This part keeps a 2.1 kg lead battery in its tray, in a robot that is sometimes turned over for work on its wheels.

Datum: the base board's top, below the battery's middle.

- Battery: 151 mm wide, 65 mm front to back, its top 105 mm up. A sponge pad 8 mm thick lies on it and should be squeezed by 2 to 3 mm.
- Front anchor: a slot 27 mm wide, from 109.5 to 112.5 mm up, through a 3 mm wall whose far face is 36 mm ahead.
- Rear anchor: a flat face 33 mm behind, with two M3 threads 7 mm to each side and 5.5 mm up.
- Fitted and removed from behind only, with one hand tool.
- Load: 21 N upward. Two pieces a year.

Only the back can be reached, so the front end has to hold without a screw. An L of 2 mm sheet does this. Its top leg pokes through the slot and passes the wall by nearly 4 mm; the strap then swings down, and two M3 screws hold the rear leg to the tray.

The width of 26 mm fills the slot with 0.5 mm to spare on each side. The top leg runs 110.5 mm above the board, which squeezes the pad by 2.5 mm and takes up the battery's tolerance. Upside down, 21 N in the middle of a 66 mm span gives 347 N mm. Over a section modulus of 17 mm³ that is 20 MPa, little for 5052-H32.

The rear leg stops 0.5 mm above the board, so it never stands on it. Laser cutting and a single bend need no tool of their own.

The model, in OpenSCAD:

```openscad
/* Battery strap, drawn upside down: z = 0 is the top leg's upper face, 112.5 mm above the board, and y = 0, where the bend begins, lies 31 mm behind the battery's middle. */

$fn = 96;
eps = 0.01;

BATTERY = [151, 65, 95];
BATTERY_LIFT = 10;
BATTERY_PAD = [24, 28, 8];
PAD_SQUEEZE = 2.5;
STRAP_W = 26;
STRAP_T = 2;
STRAP_HOLES = [[-7, 5.5], [7, 5.5]];
CLEAR = 3.4;  // clearance hole for an M3 screw

BATTERY_TOP = BATTERY_LIFT + BATTERY[2];
STRAP_Z = BATTERY_TOP + BATTERY_PAD[2] - PAD_SQUEEZE;

drop = STRAP_Z - STRAP_T;
web = BATTERY[1] + 6;
flange = drop - 0.5;
bend = STRAP_T;  // inner radius
corner = 3;

function arc(r, a, b, n = 24) =
    [for (i = [0:n]) let (w = a + (b - a) * i / n) r * [cos(w), sin(w)]];

// Sheet with one square bend along x. The web lies at y < 0; the flange stands up.
module folded(w, web, flange, t, r) {
    rotate([90, 0, 90]) linear_extrude(w, center = true)
        translate([0, r + t]) polygon(concat(
            [[-web, -r - t]],
            arc(r + t, 270, 360),
            [[r + t, flange], [r, flange]],
            arc(r, 360, 270),
            [[-web, -r]]
        ));
}

// What rounding takes off the two corners at the far end of a leg that starts at y = 0.
module end_corners(length) {
    for (m = [0, 1])
        mirror([m, 0]) translate([STRAP_W / 2 - corner, length - corner])
            difference() {
                square(corner + eps);
                circle(corner);
            }
}

difference() {
    folded(STRAP_W, web, flange, STRAP_T, bend);

    translate([0, 0, -eps]) linear_extrude(STRAP_T + 2 * eps)
        mirror([0, 1]) end_corners(web);

    translate([0, bend + STRAP_T + eps, bend + STRAP_T])
        rotate([90, 0, 0]) linear_extrude(STRAP_T + 2 * eps) {
            end_corners(flange);
            for (p = STRAP_HOLES)
                translate([p[0], drop - p[1]]) circle(d = CLEAR);
        }
}
```
